In each drive module of a small robot, a vertical shaft carries a bevel pinion under a ball bearing. This part keeps the two apart and so sets the height of the pinion.

- Shaft: 8 mm, turning at up to 3,300 rpm together with this part.
- Datum: the lower face of the bearing's inner ring, which is 12 mm across. The outer ring stands still and must not be touched.
- The pinion's back, 16 mm across, must lie 14.4 mm below the datum.
- A screw in the shaft's end clamps the stack with up to 2 kN.
- Greased open gears are close by.
- Four a year.

The length does the work here: 14.4 mm, with both faces turned square, puts the pinion at its mesh height. The bore is 8.1 mm, so the sleeve slides over the shaft and the end faces alone locate it.

For the outside I choose 10.5 mm. It stays 0.75 mm inside the edge of the 12 mm inner ring all round, so it can't rub on the outer ring. After the 0.2 mm edge breaks, each face still has about 23 mm² of contact. At 2 kN that is 86 MPa, which 6061-T6 carries with ease, so steel would only add weight. It is turned from bar and parted off. Four pieces are a few minutes' work.

The model, in build123d:

```python
"""Pinion spacer. It stands on the pinion's back at z = 0; the bearing's inner ring, the brief's datum, lies on its top face at z = 14.4."""

from build123d import *

BREAK = 0.4  # default lead-in on turned ends and bores; this spacer has 0.2
RAIL_TOP = 104.7
WHEEL_D = 101.6
AXLE_Z = WHEEL_D / 2
LAY_FLANGE_T = 1.5
BEVEL_BACK = 38


def profile(steps, lead):
    """Points (radius, z) along steps (diameter, length), with both ends broken by lead: inward if it is positive."""
    points, z = [], 0
    for diameter, length in steps:
        points += [(diameter / 2, z), (diameter / 2, z + length)]
        z += length
    if not lead:
        return points
    (low, _), (high, _) = points[0], points[-1]
    return [(low - lead, 0), (low, abs(lead)), *points[1:-1], (high, z - abs(lead)), (high - lead, z)]


def height(steps):
    return sum(length for _, length in steps)


def turned(outside, inside=None, lead=BREAK):
    """A round piece on z = 0 from its steps outside and inside."""
    bore = profile(inside, -lead) if inside else [(0, 0), (0, height(outside))]
    with BuildPart(mode=Mode.PRIVATE) as part:
        with BuildSketch(Plane.XZ):
            Polygon(*profile(outside, lead), *bore[::-1], align=None)
        revolve(axis=Axis.Z)
    return part.part


diameter = 10.5
bore = 8.1
length = RAIL_TOP - LAY_FLANGE_T - AXLE_Z - BEVEL_BACK

result = turned([(diameter, length)], [(bore, length)], lead=0.2)
```
